A magnetic pole rises through the top of a heater's right-hand tower. One part closes that tower's top and outer side. Sizes count from the pole's axis, and heights from the tray's underside.

- The outer face lies 40 mm to the right, from the tray's underside up. The top lies at 250 mm and ends 44.5 mm to the left, over the tower's inner wall.
- Front and back plates, with inner faces 45 mm before and behind the axis, are welded on.
- The inner wall, also welded on, must stay insulated from the back plate by a 2 mm gap.
- An insulating collar round the pole, 53 mm wide and 58 mm deep with 3 mm corners, centres the tower.
- The pole carries 50 Hz flux that induces 0.61 V in any closed turn. No metal ring may surround it, and no flux may be drawn off.
- Oil drips from above; sealant will fill the gaps.
- 500 a year, without shaped dies.

Any closed metal ring round the pole would be a shorted turn. The cap is therefore slit, 2 mm wide, from the pole's opening to its back edge. The slit alone would not do: current could still cross from the inner half of the cap to the back plate. So that half stops 2 mm short of the plate, while the outer half reaches it and is welded.

Cap and outer wall are one piece of 1.5 mm stainless 304, laser cut and folded once. The fold leaves no weld along the tower's top outer edge, where oil would find a flaw. Mild steel so near the pole would lead flux past the work and heat up.

The opening measures 54.2 × 59.2 mm with 3.6 mm corners, 0.6 mm larger than the collar all round. After powder coating about 0.5 mm is left, enough to lower the tower over the collar and still centre it.

The model, in CadQuery:

```python
"""Right pole cover."""

import cadquery as cq

WIDTH = 280
LENGTH = 366
TOWER_Y = 273
TOWER_H = 250
WORK_W = 110
TOWER_GAP = WORK_W + 1  # still clear after welding and coating
SHEET = 1.5  # hood and towers
BEND_R = 1.5
TOWER_W = (WIDTH - TOWER_GAP) / 2
BACK_Y = LENGTH - SHEET  # inner face of the back plate
COVER_Y = TOWER_Y + SHEET  # inner face of the front plate
COVER_L = BACK_Y - COVER_Y
BREAK = 2  # slit and insulated seam that keep the towers from being shorted turns
POLE_X = 100
POLE_W = 45
POLE_D = 50  # thickness of the stack
COLLAR_RIM = 4
COLLAR_R = 3
COLLAR_PLAY = 0.6  # the collar centres the cover and insulates it from the pole

outer_x = WIDTH / 2 - POLE_X
inner_x = TOWER_GAP / 2 - POLE_X

cover = (
    cq.Workplane("XZ")
    .polyline([
        (outer_x, 0),
        (outer_x, TOWER_H),
        (-TOWER_GAP / 2 + TOWER_GAP - POLE_X, TOWER_H),
        (inner_x, TOWER_H - SHEET),
        (outer_x - SHEET, TOWER_H - SHEET),
        (outer_x - SHEET, 0),
    ])
    .close()
    .extrude(COVER_L / 2, both=True)
    .edges(cq.selectors.NearestToPointSelector((outer_x - SHEET, 0, TOWER_H - SHEET)))
    .fillet(BEND_R)
    .edges("|Y and >X and >Z")
    .fillet(BEND_R + SHEET)
)

top = cq.Workplane("XY", origin=(0, 0, TOWER_H - SHEET))
collar = (
    top.rect(POLE_W + 2 * (COLLAR_RIM + COLLAR_PLAY), POLE_D + 2 * (COLLAR_RIM + COLLAR_PLAY))
    .extrude(SHEET)
    .edges("|Z")
    .fillet(COLLAR_R + COLLAR_PLAY)
)
slit = top.center(0, COVER_L / 2).rect(BREAK, COVER_L).extrude(SHEET)  # slit behind the pole
seam = (  # room for the seam insulator
    top.center(-TOWER_W / 2, COVER_L / 2 - BREAK / 2)
    .rect(TOWER_W, BREAK)
    .extrude(SHEET)
)

result = cover.cut(collar).cut(slit).cut(seam)
```
